A hollow plastic door has to be fixed to the front end of a machine's sliding tray. This part joins the two. Dimensions are in mm from the tray's middle and its underside.

The tray's end face is 134 wide and 10 high, with M3 threads at x ±30, 5 up. The door's open back lies in the same plane. The opening is 139.2 × 72.6, centred 19 up, with 1.5 corner radii, and its walls close in by 1° a side toward the front. Inside, four bosses with M3 inserts end 2 in front of that plane, at x ±42, 9 below and 47 above the underside.

The door must come off from behind while the tray is out. When the drawer opens against an obstacle, up to 28 N can act on the door's top edge, 58 up. The part is wiped with 70% ethanol. We need 1,000 a year.

A flat plate inside the door's back reaches both sets of threads. It is 2 mm thick, so it rests on the bosses and ends flush with the door's rim and the tray's end.

At 138.4 × 71.8 mm it leaves 0.4 mm all round at the rim, which covers the door's draft. Its 2 mm corners clear the door's 1.5 mm ones.

The obstacle bends the plate back over the tray's upper edge: 28 × (58 − 10) = 1.3 N m. Only the two tray screws, 5 below that edge, hold it there, so the bending gathers near them. Spread at 45° from their 5.7 mm heads, it takes about 16 mm of width at each: 1,340 / (2 × 16 × 2² / 6) = 63 MPa. Plain DC01 steel, which yields at 140 MPa or more, suits that. It is laser-cut without a bend and zinc-plated against wiping.

Six 3.4 mm holes do the fastening. Two screws go in from the front to hold the plate to the tray, and the door then hides their heads. The door's four screws go in from behind, above and below the tray, where a driver reaches them.

The part in OpenSCAD (millimetres):

```openscad
// Door plate.

$fn = 96;
eps = 0.01;

clear_3 = 3.4;

wall = 2.5;
mouth_z = 181.5;
base_t = 2;
tray_z = 162.5;
tray_t = 10;
door_size = [144.2, 77.6];
door_z = mouth_z - tray_z;
door_bosses = [for (x = [-42, 42], y = [-28, 28]) [x, door_z + y]];
door_plate_screws = [for (x = [-30, 30]) [x, tray_t / 2]];

module rounded_rectangle(size, r) {
    offset(r = r)
        square([size[0] - 2 * r, size[1] - 2 * r], center = true);
}

module holes(d, places) {
    for (p = places)
        translate([p[0], p[1], -eps])
            cylinder(d = d, h = base_t + 2 * eps);
}

difference() {
    translate([0, door_z, 0])
        linear_extrude(height = base_t)
            rounded_rectangle([door_size[0] - 2 * wall - 0.8, door_size[1] - 2 * wall - 0.8], 2);
    holes(clear_3, concat(door_bosses, door_plate_screws));
}
```
